Two of these are needed a year, to guide a flat twin lead, 2.8 mm wide and 1.4 mm thick, that follows a moving carriage on an indoor printer. The datum is the lead's fixed end at board level, with x along the travel: the carriage holds the other end 37 mm above the board and takes it from x −98 to 90, so that an upright loop rolls along the board with its outer edge reaching x 123.5. A toothed belt runs alongside, its nearest face at y −6.2 and its upper edge at z 23, and must never touch the lead, while the carriage's arm sweeps overhead with its lowest point at z 30.5.

The lead bends only the flat way, so a narrow upright channel is enough to keep its loop from leaning over. The channel is 4.6 mm wide, 0.9 mm more than the lead on each side, and runs to x 128, 4.5 mm past the loop's farthest edge.

The wall on the belt's side is 23 mm high, level with the belt's upper edge. It stands 2.1 mm off the belt and passes 7.5 mm under the carriage's arm. The rear wall has no belt to fend off and stops at 19 mm. Both top edges are chamfered so that they don't scrape the lead.

At the fixed end, a 4 mm wide tongue has a 1 mm gap beneath it, through which a cable tie holds the lead down. Two screw ears sit on the rear, away from the belt.

The trough is printed in PETG, flat on its floor.

CAD program (FreeCAD, mm):

```python
"""Lead trough. Its front wall keeps the lead off the belt; the lead is tied down to the tongue at its end."""

import FreeCAD as App
import Part
from FreeCAD import Vector

M4_CLEAR = 4.5
WOOD_HEAD = 8
EAR_T, EAR_W = 5, 16  # lugs that wood screws hold down
PLAY = 0.3  # a side, round what slides in a print
LEAD_IN = 0.4
PERCH_S = 4
TIE_W = 2.5
TROUGH_START = 5
TROUGH_L = 128
TROUGH_TONGUE = 6
TROUGH_W, TROUGH_WALL, TROUGH_FRONT_H, TROUGH_REAR_H = 4.6, 1.8, 23, 19
TROUGH_EARS = [(x, TROUGH_W / 2 + TROUGH_WALL + EAR_W / 2) for x in (22, 82)]


def slab(x0, x1, y0, y1, z0, z1):
    return Part.makeBox(x1 - x0, y1 - y0, z1 - z0, Vector(x0, y0, z0))


def bore(d, z0, z1, at):
    return [Part.makeCylinder(d / 2, z1 - z0, Vector(x, y, z0)) for x, y in at]


def funnel(mouth, d, z, way, at):
    """A 90 degree countersink from the face at z, which looks along way."""
    deep = (mouth - d) / 2
    return [Part.makeCone(d / 2, mouth / 2, deep, Vector(x, y, z - way * deep), Vector(0, 0, way)) for x, y in at]


def wood_screw_holes(at):
    return bore(M4_CLEAR, 0, EAR_T, at) + funnel(WOOD_HEAD, M4_CLEAR, EAR_T, 1, at)


def ears(at):
    lugs = []
    for x, y in at:
        lugs.append(Part.makeCylinder(EAR_W / 2, EAR_T, Vector(x, y, 0)))
        lugs.append(slab(x - EAR_W / 2, x + EAR_W / 2, y - EAR_W / 2 - 1, y, 0, EAR_T))
    return lugs


half = TROUGH_W / 2 + TROUGH_WALL
front = slab(TROUGH_START, TROUGH_L, -half, -TROUGH_W / 2, 0, TROUGH_FRONT_H)
rear = slab(TROUGH_START, TROUGH_L, TROUGH_W / 2, half, 0, TROUGH_REAR_H)
front, rear = [
    wall.makeChamfer(LEAD_IN, [e for e in wall.Edges if e.BoundBox.XLength > 1 and e.CenterOfMass.z > EAR_T])
    for wall in (front, rear)
]
floor = slab(TROUGH_START, TROUGH_L, -half, half, 0, EAR_T)
tongue = slab(-TROUGH_TONGUE, TROUGH_START, -PERCH_S / 2, PERCH_S / 2, 0, EAR_T)
tie = slab(-TIE_W / 2 - PLAY, TIE_W / 2 + PLAY, -half, half, 0, EAR_T - PERCH_S)

trough = floor.multiFuse([front, rear, tongue] + ears(TROUGH_EARS)).removeSplitter()
for tool in [tie] + wood_screw_holes(TROUGH_EARS):
    trough = trough.cut(tool)

result = trough.removeSplitter()
Part.show(result)
```
